A phone stand's base ends in an oval top, and this bright trim frames it.

Heights are from the desk. All ovals are offsets of one four-arc curve.

- It drops into an opening 47.6 × 79 mm, on a flat deck at z = 70.4. The housing's edge outside it is at z = 74.7.
- A plate, 43.0 × 74.4 mm and 1.8 mm thick, lies inside it with its face at z = 73.3. The plate's screws pull down toward the deck.
- A 34 mm turntable turns in the middle, up to z = 71. Two 4.6 mm bosses of the plate pass down 31 mm either side of centre, on the long axis.
- In use it takes no load beyond a wiping hand.
- Bright metallic look; 100,000 a year.

The look is metal but the load is nearly nothing, so this is ABS from a polished cavity, chrome plated.

A flange 1.1 mm thick fills the space between deck and plate and reaches 1.5 mm in under the plate. The plate's own screws trap it, so the trim needs no fastening. The flange stops 20 mm from the centre on the narrow sides, clear of the turntable's 17 mm, and leaves the two bosses free.

Above the plate the inside opens in a bevel of nearly 45 degrees, 1.6 mm wide and 1.7 mm high, which catches the light and leaves the plate slightly sunk. The crest is at z = 75, 0.3 mm above the housing's edge. Outside there is 0.15 mm of play a side at the foot, and 1 degree of draft opens it upward.

That play is for a plated part. Plating adds about 0.03 mm to each face, which leaves 0.12 mm a side at the foot and 0.14 mm a side round the plate's lower edge. Mouldings of this length vary by about 0.1 mm each, so two that err toward each other take up 0.1 mm a side. With 0.1 mm less a side, only 0.02 and 0.04 mm would be left, and some trims would jam. The flat on the crest is 0.27 mm wide, 0.1 mm narrower for the play. The plate's designer is asked to hold the plate at 43.0 × 74.4 mm: if it grew with RIM_IN, the gap round it would close again.

The model, in CadQuery:

```python
"""Top rim."""

from math import cos, radians, sin, tan
import cadquery as cq

DRAFT = 1.0  # degrees on walls
BELL_ROWS = [(4.5, 46.5, 46.5), (8, 46.1, 46.1), (14, 44.4, 45.3), (22, 41.1, 44.2), (32, 36.4, 43.1), (44, 31.5, 42.1), (55, 28.3, 41.4), (65, 26.3, 40.9), (74.7, 24.8, 40.5)]
LIP_Z, TOP_A, TOP_B = BELL_ROWS[-1]
OVAL_TURN = 6  # the flanks of the oval turn through this angle each way
DECK_Z = 70.4
RIM_Z, RIM_OUT, RIM_CREST, RIM_IN, RIM_FLANGE = 75, 1.0, 1.5, 3.1, 4.8  # RIM_IN leaves 0.2 a side round the plate's face, before plating
RIM_PLAY = 0.15  # each side, in the housing's opening, before plating
PLATE_Z = 73.3
PLATE_T = 1.8


def lean(height, angle=DRAFT):
    return height * tan(radians(angle))


def oval(a, b, z, turn=OVAL_TURN):
    """Four tangent arcs, 2a wide and 2b long."""
    t = radians(turn)
    shift = (b - a) / (1 - 1 / cos(t) + tan(t))
    x, y = (a + shift) * cos(t) - shift, (a + shift) * sin(t)
    return (
        cq.Workplane("XY", origin=(0, 0, z))
        .moveTo(x, -y)
        .threePointArc((a, 0), (x, y))
        .threePointArc((0, b), (-x, y))
        .threePointArc((-a, 0), (-x, -y))
        .threePointArc((0, -b), (x, -y))
        .close()
        .val()
    )


def top_oval(inset, z):
    return oval(TOP_A - inset, TOP_B - inset, z)


def loft(*sections):
    return cq.Workplane(obj=cq.Solid.makeLoft(list(sections), True))


def rim_opening():
    """The inside of the rim's flange, which narrows upward."""
    seat = PLATE_Z - PLATE_T
    return loft(top_oval(RIM_FLANGE, DECK_Z), top_oval(RIM_FLANGE + lean(seat - DECK_Z), seat))


seat, foot = PLATE_Z - PLATE_T, RIM_OUT + RIM_PLAY
rim = (
    loft(top_oval(foot, DECK_Z), top_oval(foot + lean(RIM_Z - DECK_Z), RIM_Z))
    .cut(loft(top_oval(RIM_IN + lean(PLATE_T), seat), top_oval(RIM_IN, PLATE_Z), top_oval(RIM_CREST, RIM_Z)))
    .cut(rim_opening())
)

result = rim
```
